A robot's turret has an opening in its top, through which a large motor stands upright. This part closes the gap round the motor against dust and splashes. It must come off while the motor and its cables stay in place. Dimensions are in mm from the turret's turning axis, x forward and y left.

- Seat: flat, x from −252 to 66 and y from −63 to 190, with a foam gasket on it. The gasket is stuck to the cover. Its edges lie against the motor and the cable plate's own gasket, and close the gaps there.
- Threads: M5 at (−236, −48), (−236, 172) and (−30, −54).
- Motor: centre (−127, 59), 180 square, turned 25° clockwise. Its corners are cut away beyond 60.7 from its centre lines. It rises 95 above the seat.
- The motor's power socket stands out from its front-left face (the +y face before turning), above the seat.
- A fixed cable plate covers the rest of the seat. Its edges lie at x = −6.5 and 90.5 from the motor's centre, on the socket side.
- No load but a hand's pressure. 150 needed yearly.

The socket decides the shape. A closed ring could not lift past it, so the cover is a U that surrounds the motor on three sides and is open toward the socket. It then lifts straight up with the plug still on, once the thin encoder lead is held aside.

It is flat DC01 sheet, 3.04 mm thick, laser-cut, deburred and painted. The inner edge follows the motor with 1 mm of clearance, and steps in at the cut-away corners so that no large gaps remain there. The outer edge runs from x = −248 to −7.5 and from y = −62 to 187. That leaves 1 mm between this cover and the cable plate.

The strip beside the motor narrows to about 11 mm. That is enough for a cover that carries no load and lies on its gasket. Three 5.5 mm holes take the M5 screws.

The model, in build123d:

```python
"""Top cover."""

import math
from dataclasses import dataclass, replace
from build123d import *

SHEET = 3.04  # 11 gauge
FOAM_SET = 2
DECK_Z = 470  # the seat's height above the floor; the cover itself is drawn from z = 0 up
DOWN = Rot(180, 0, 0)
FAR = Rot(-90, 0, 0)
BACKWARD = Rot(0, -90, 0)


def polar(r, angle):
    return r * math.cos(math.radians(angle)), r * math.sin(math.radians(angle))


def circle_of(pcd, count, start=0):
    return tuple(polar(pcd / 2, start + 360 * k / count) for k in range(count))


def joined(turns):
    """The face inside arcs (start, middle, end) that straight lines join; a sharp corner has no middle."""
    edges = []
    for (start, middle, end), following in zip(turns, turns[1:] + turns[:1]):
        if middle is not None:
            edges.append(Edge.make_three_point_arc(start, middle, end))
        edges.append(Edge.make_line(end, following[0]))
    face = Face(Wire(edges))
    return face if face.normal_at().Z > 0 else joined([turn[::-1] for turn in turns[::-1]])


def outline(*corners):
    """The face inside the corners (u, v) or (u, v, radius)."""
    turns = []
    for before, (u, v, *radius), after in zip(corners[-1:] + corners, corners, corners[1:] + corners[:1]):
        p = Vector(u, v)
        a, b = (Vector(before[:2]) - p).normalized(), (Vector(after[:2]) - p).normalized()
        half, r = math.radians(a.get_angle(b)) / 2, sum(radius)
        turns.append((p + a * (r / math.tan(half)), p + (a + b).normalized() * (r / math.sin(half) - r), p + b * (r / math.tan(half))) if r else (p, None, p))
    return joined(turns)


def oblong(u0, u1, v0, v1, r=0):
    return outline((u0, v0, r), (u1, v0, r), (u1, v1, r), (u0, v1, r))


def disc(r, u=0, v=0):
    return Face(Wire.make_circle(r, Plane((u, v, 0))))


def turned(*corners):
    """A solid of revolution about z, from its corners (radius, z) or (radius, z, corner radius)."""
    with BuildPart() as body:
        revolve(Plane.XZ * outline(*corners), Axis.Z)
    return body.part


PITCH = {3: 0.5, 4: 0.7, 5: 0.8, 6: 1, 8: 1.25, 10: 1.5, 12: 1.75, 16: 2}
TAP_DRILL = {3: 2.5, 4: 3.3, 5: 4.2, 6: 5, 8: 6.8, 10: 8.5, 12: 10.2, 16: 14}
CLEARANCE = {3: 3.4, 4: 4.5, 5: 5.5, 6: 6.6, 8: 9, 10: 11, 12: 13}
HEAD = {3: 5.5, 4: 7, 5: 8.5, 6: 10, 8: 13, 10: 16, 12: 18}  # ISO 4762
COUNTERBORE = {4: 8, 5: 9.5, 6: 11, 8: 14.5, 10: 17.5, 12: 20}
DRILL_POINT = 0.3  # length of a 118 degree point, in diameters


@dataclass(frozen=True)
class Hole:
    """A drilled hole. Its place is the mouth, with z out of the metal."""

    at: Location
    d: float
    depth: float
    tap: float = 0
    pitch: float = 0
    thread: float = 0  # depth
    sink_d: float = 0
    sink: float = 0
    reamed: bool = False
    lead_in: float = 0

    @property
    def mouth(self):
        return self.sink_d if self.sink else self.tap or self.d

    def solid(self):
        steps = [(self.sink_d, self.sink)] * bool(self.sink) + [(self.tap, self.thread)] * bool(self.tap) + [(self.d, self.depth)]
        corners, z = [(0, 0)], 0
        for d, depth in steps:
            corners += [(d / 2, -z), (d / 2, -depth)]
            z = depth
        if self.lead_in:
            corners[1:2] = [(self.mouth / 2 + self.lead_in, 0), (self.mouth / 2, -self.lead_in)]
        return self.at * turned(*corners, (0, -z - DRILL_POINT * self.d))


def tapped(at, m, thread, pitch=0, **more):
    pitch = pitch or PITCH[m]
    return Hole(at, TAP_DRILL[m] if pitch == PITCH.get(m) else m - pitch, round(thread + 2 * pitch + 0.5), m, pitch, thread, **more)


class Pattern:
    def on(self, place):
        return replace(self, at=place * self.at)

    def within(self, place):
        return self.on(place.inverse())


@dataclass(frozen=True)
class Bolts(Pattern):
    """Cap screws through a joint, set with threadlocker. Its place is the joint's face, with z toward the heads, which bear grip above it, sink below the surface."""

    m: int
    length: int
    at: Location
    spots: tuple
    grip: float
    sink: float = 0
    washer: float = 0  # the thickness of a captive one

    def clear(self):
        top = self.grip + self.sink
        return [Hole(self.at * Pos(u, v, top), CLEARANCE[self.m], top + 1, sink_d=COUNTERBORE.get(self.m), sink=self.sink) for u, v in self.spots]

    def threads(self, wall=0):
        """Blind, or tapped right through a wall so thick, where no grease lies behind it."""
        depth = max(self.length - self.grip - self.washer + 1.5 * PITCH[self.m] + 0.5, wall + 2.2 * PITCH[self.m])
        return [tapped(self.at * Pos(u, v), self.m, math.ceil(depth)) for u, v in self.spots]

    def places(self):
        return [self.at * Pos(u, v, self.grip) for u, v in self.spots]


def machine(*features):
    """Takes faces, seats and holes off the part that is being built."""
    add([f.solid() for f in features], mode=Mode.SUBTRACT)


@dataclass(frozen=True)
class Motor:
    """An AC servo motor with brake, shaft seal and absolute encoder. z = 0 is its flange's face; its power socket looks along +y."""

    name: str
    frame: float
    flange: float
    length: float
    pilot: float
    pcd: float
    m: int
    shaft: float
    shaft_l: float
    cap_r: float
    cap_l: float
    kg: float
    socket: float = 0  # depth of the power socket on the frame
    ribs: tuple = ()
    step: float = 0  # by which the brake's housing is narrower than the frame

    @property
    def notch(self):  # the corners are cut away beyond this, for the screws
        return self.pcd / math.sqrt(8) - HEAD[self.m] / 2 - 1

    @property
    def corner(self):
        return self.pcd / 2 + HEAD[self.m] / 2 + 1

    def bolts(self, at, length):
        return Bolts(self.m, length, at * DOWN, circle_of(self.pcd, 4, 45), self.flange)

    @property
    def large(self):
        return bool(self.socket)

    @property
    def brake_l(self):
        return round(self.length / 5)

    @property
    def power_socket(self):  # on the frame of a large motor, on the encoder's cap of a small one
        return Pos(0, self.frame / 2, -self.socket) * FAR if self.large else Pos(-11, self.cap_r / 2, -self.length - self.cap_l / 2) * FAR

    @property
    def encoder_socket(self):
        return Pos(-0.75 * self.cap_r, 0, -self.length - self.cap_l / 2) * BACKWARD if self.large else Pos(22, 0) * self.power_socket


MOTOR_1 = Motor("AC servo motor 180 frame, 4.4 kW, 28 N m, 400 V 16 A, with 24 V brake and absolute encoder", 180, 18, 271, 114.3, 200, 12, 35, 65, 40, 24, 27, 245)
MODULE_1 = 2.5
PINION_1_TEETH = 25
GEAR_1_TEETH = 87
MOTOR_1_OFFSET, MOTOR_1_ANGLE = MODULE_1 * (PINION_1_TEETH + GEAR_1_TEETH) / 2, 155
DECK_FACE = Pos(0, 0, DECK_Z)
DECK_BOLTS = Bolts(5, 12, DECK_FACE, ((-236, -48), (-236, 172), (-30, -54)), FOAM_SET + SHEET)


def screw_holes(bolts):
    return [disc(CLEARANCE[bolts.m] / 2, u, v) for u, v in bolts.spots]


MOTOR_1_X, MOTOR_1_Y = polar(MOTOR_1_OFFSET, MOTOR_1_ANGLE)
DECK_OUTLINE, DECK_SEAM_X, DECK_GAP = oblong(-248, 63, -62, 187, 8), -7, 0.5
AT_MOTOR_1 = Pos(MOTOR_1_X, MOTOR_1_Y) * Rot(0, 0, MOTOR_1_ANGLE + 180)  # its socket looks along +y


def deck_share(beyond):
    """The top cover's share of the deck, up to so far beyond the seam."""
    return AT_MOTOR_1 * oblong(-300, 300, -300, MOTOR_1.frame / 2 + beyond) & oblong(-300, DECK_SEAM_X + beyond, -300, 300)


def top_cover_outline(gap):
    half, notch = MOTOR_1.frame / 2 + 2 * gap, MOTOR_1.notch + 2 * gap
    motor = outline(*[(*tuple((Rot(0, 0, a) * Pos(u, v)).position)[:2], r) for a in (0, 90, 180, 270) for u, v, r in ((half, -notch, 2 * gap), (half, notch, 2 * gap), (notch, notch, 10))])
    return (DECK_OUTLINE & deck_share(-gap)) - AT_MOTOR_1 * motor


face = top_cover_outline(DECK_GAP)
thickness = SHEET
cutouts = screw_holes(DECK_BOLTS)
holes = ()

with BuildPart() as sheet:
    with BuildSketch():
        add(face)
        if cutouts:
            add(list(cutouts), mode=Mode.SUBTRACT)
    extrude(amount=thickness)
    if holes:
        machine(*holes)

result = sheet.part
```
